Design the lid of a small gearmotor, which also mounts it and carries its output shaft. Heights are from the gearmotor's bottom, x from the output axis. The case below, 23.2 x 12.5 and centred at x 5.4, ends at 15 with a 21.14 x 10.44 spigot, its corners cut away to a radius of 1.43 round the case screws. Gears to clear: 10.1 mm across at x 0, to 17.95; 9.85 at x 6.2, to 20.5, then 4.15 to 24.8; 9.85 at x 0, from 20.85 to 24.65. The shaft's 4.9 mm neck starts at a shoulder at 24.8 and takes 25 N sideways. A 1.2 mm pin at x 6.2 ends at 26.3. The road wheel's hub begins at 27 with a 7.2 mm socket, and widens to 19 mm at 28.3. The lid bears on a sheet at 18.5, through a 23.5 x 12.8 window, with M2 screws 28 apart. Four 1 mm tapping screws, 20.2 x 9.6 apart, reach 19.6. Bearing and pin seat must lie within 0.03. Gears should be visible. 20,000 a year.

The lid is clear ABS, injection moulded, with the parting under the ears. One core forms the gear room, the shaft bearing and the pin seat, so their spacing is fixed in one piece of steel.

The side walls are 1.0 mm, which gives a 10.5 mm room for the 10.1 mm gear. The main roof stops at 22.5. Only a boss around the output gear and the pin rises on to 26.5, half a millimetre short of the wheel's hub.

The bearing is a plain 5.0 mm bore, 0.1 mm larger than the neck, so it stays free at moulding scatter. The shaft's shoulder runs under the roof at 24.9 and cannot come out. The pin seat is a blind 1.22 mm bore under a small cap. The cap rises to 27.0, 1.0 mm beside the hub's socket and 1.3 mm short of its wide part.

The ears are 2.5 mm thick with 2.2 mm holes, each slit to its end. Tapered 0.85 mm pilots give the case screws 4.6 mm of thread.

The part in CadQuery (millimetres):

```python
"""Top cover."""

import math
import cadquery as cq

EAR_PITCH, EAR_HOLE = 28, 2.2  # 9 g servo ears, M2
CASE_L, CASE_W, CASE_R, EDGE_R = 23.2, 12.5, 0.8, 0.4  # 9 g servo case
WALL = 1.1
DRAFT = 0.6
LEAD_IN = 0.3
GEAR_ROOM = 0.1  # the top cover's sides are so much thinner, to clear the wheels
SHAFT_OFF = 5.4  # from the output shaft to the middle of the case
HIGH_SEAM = 15
EAR_FOOT, EAR_TOP, EAR_SPAN, EAR_W, EAR_R, EAR_SLIT = 16, 18.5, 32.3, 12, 1.5, 1.2
ROOF = 24.9
CASE_TOP = 22.5
BOSS_TOP = 26.5
BOSS_D, PIN_BOSS_D, PIN_CAP_D, PIN_CAP_H = 12.4, 6.8, 3.2, 0.5
SEAT_PLAY = 0.05
CASE_SCREW_X, CASE_SCREW_Y, CASE_SCREW_SEAT = 20.2, 9.6, 0.6
CASE_SCREW_PILOT = 0.85
POST_R = 1.5
PIN_X = 6.2
PIN_D = 1.2
PIN_END_ROOM = 0.2
PIN_SEAT_PLAY = 0.02
GEAR_PIN_TOP = 26.3
JOURNAL_D = 5
CASE_SCREW = (1, 19, 1.9, 0.8)
CASE_SCREWS = [(SHAFT_OFF + i * CASE_SCREW_X / 2, j * CASE_SCREW_Y / 2) for i in (-1, 1) for j in (-1, 1)]
EARS = [(SHAFT_OFF + i * EAR_PITCH / 2, 0) for i in (-1, 1)]


def bore(d, depth, x, z, lead_in=LEAD_IN):
    """What a bore takes away, from its chamfered mouth at height z upward."""
    return (
        cq.Workplane("XZ", origin=(x, 0, z))
        .polyline([(0, 0), (d / 2 + lead_in, 0), (d / 2, lead_in), (d / 2, depth), (0, depth)])
        .close()
        .revolve(360, (0, 0), (0, 1))
    )


def case_plan():
    return cq.Sketch().push([(SHAFT_OFF, 0)]).rect(CASE_L, CASE_W).reset().vertices().fillet(CASE_R).reset()


def room_plan(play=0):
    """The room inside the walls, with a screw post left in each corner."""
    a, b = CASE_L / 2 - WALL - play, CASE_W / 2 - WALL - play
    x, y, r = CASE_SCREW_X / 2 - POST_R - play, CASE_SCREW_Y / 2 - POST_R - play, POST_R + play
    corners = [
        (-a, -y), (-x, -y), (-x, -b), (x, -b), (x, -y), (a, -y),
        (a, y), (x, y), (x, b), (-x, b), (-x, y), (-a, y), (-a, -y),
    ]
    posts = cq.selectors.BoxSelector((*CASE_SCREWS[0], -1), (*CASE_SCREWS[-1], 1))
    return cq.Sketch().polygon([(SHAFT_OFF + u, v) for u, v in corners]).vertices(posts).fillet(r).reset()


def boss_plan(inset=0):
    """The round bosses of shaft and pin, with the notches between them rounded."""
    r, pin_r = BOSS_D / 2 - inset, PIN_BOSS_D / 2 - inset
    # the middle of the rounding, and where it touches the two circles
    reach, pin_reach = BOSS_D / 2 + EDGE_R, PIN_BOSS_D / 2 + EDGE_R
    x = (reach**2 - pin_reach**2 + PIN_X**2) / (2 * PIN_X)
    y = math.sqrt(reach**2 - x**2)
    x1, y1 = x * r / reach, y * r / reach
    x2, y2 = PIN_X + (x - PIN_X) * pin_r / pin_reach, y * pin_r / pin_reach
    wire = (
        cq.Workplane("XY")
        .moveTo(x1, y1)
        .threePointArc((-r, 0), (x1, -y1))
        .tangentArcPoint((x2, -y2), relative=False)
        .threePointArc((PIN_X + pin_r, 0), (x2, y2))
        .tangentArcPoint((x1, y1), relative=False)
        .close()
        .val()
    )
    return cq.Sketch().face(wire)


def drafted(plan, wide, narrow, radius=0):
    """A prism that has the plan at its foot and narrows to the top, where its edge may be rounded."""
    prism = cq.Workplane("XY", origin=(0, 0, wide)).placeSketch(plan).extrude(narrow - wide, taper=DRAFT)
    return prism.faces(">Z").edges().fillet(radius) if radius else prism


def lean(height):
    return height * math.tan(math.radians(DRAFT))


pilot, step = CASE_SCREW_SEAT + CASE_SCREW[1] + WALL / 2 - HIGH_SEAM, lean(CASE_TOP - EAR_FOOT) + SEAT_PLAY / 2

ears = (
    cq.Workplane("XY", origin=(SHAFT_OFF, 0, EAR_FOOT))
    .rect(EAR_SPAN, EAR_W)
    .extrude(EAR_TOP - EAR_FOOT)
    .edges("|Z")
    .fillet(EAR_R)
)
ear_holes = cq.Workplane("XY", origin=(0, 0, EAR_FOOT)).pushPoints(EARS).circle(EAR_HOLE / 2).extrude(EAR_TOP - EAR_FOOT)
ear_slits = (
    cq.Workplane("XY", origin=(SHAFT_OFF, 0, EAR_FOOT))
    .pushPoints([(-EAR_SPAN / 2, 0), (EAR_SPAN / 2, 0)])
    .rect(EAR_SPAN - EAR_PITCH, EAR_SLIT)
    .extrude(EAR_TOP - EAR_FOOT)
)
ears = ears.cut(ear_holes).cut(ear_slits)

cover = (
    cq.Workplane("XY", origin=(0, 0, HIGH_SEAM))
    .placeSketch(case_plan())
    .extrude(EAR_FOOT - HIGH_SEAM)
    .union(drafted(case_plan(), EAR_FOOT, CASE_TOP, EDGE_R))
    .union(drafted(boss_plan(step), CASE_TOP - WALL, BOSS_TOP, EDGE_R))
    .union(ears)
    .cut(drafted(room_plan(-GEAR_ROOM), HIGH_SEAM, CASE_TOP - WALL))
    .cut(drafted(boss_plan(step + WALL - GEAR_ROOM), CASE_TOP - WALL, ROOF, LEAD_IN))
)

# the output gear's bearing
cover = cover.cut(bore(JOURNAL_D, BOSS_TOP - ROOF, 0, ROOF))

# cap and seat of the gear pin
cap = cq.Solid.makeCone(PIN_CAP_D / 2, PIN_CAP_D / 2 - PIN_CAP_H, PIN_CAP_H, cq.Vector(PIN_X, 0, BOSS_TOP))
cover = cover.union(cq.Workplane(obj=cap))
cover = cover.cut(bore(PIN_D + PIN_SEAT_PLAY, GEAR_PIN_TOP + PIN_END_ROOM - ROOF, PIN_X, ROOF))

for x, y in CASE_SCREWS:
    hole = cq.Solid.makeCone(
        CASE_SCREW_PILOT / 2, CASE_SCREW_PILOT / 2 - lean(pilot), pilot, cq.Vector(x, y, HIGH_SEAM)
    )
    cover = cover.cut(cq.Workplane(obj=hole))

result = cover
```
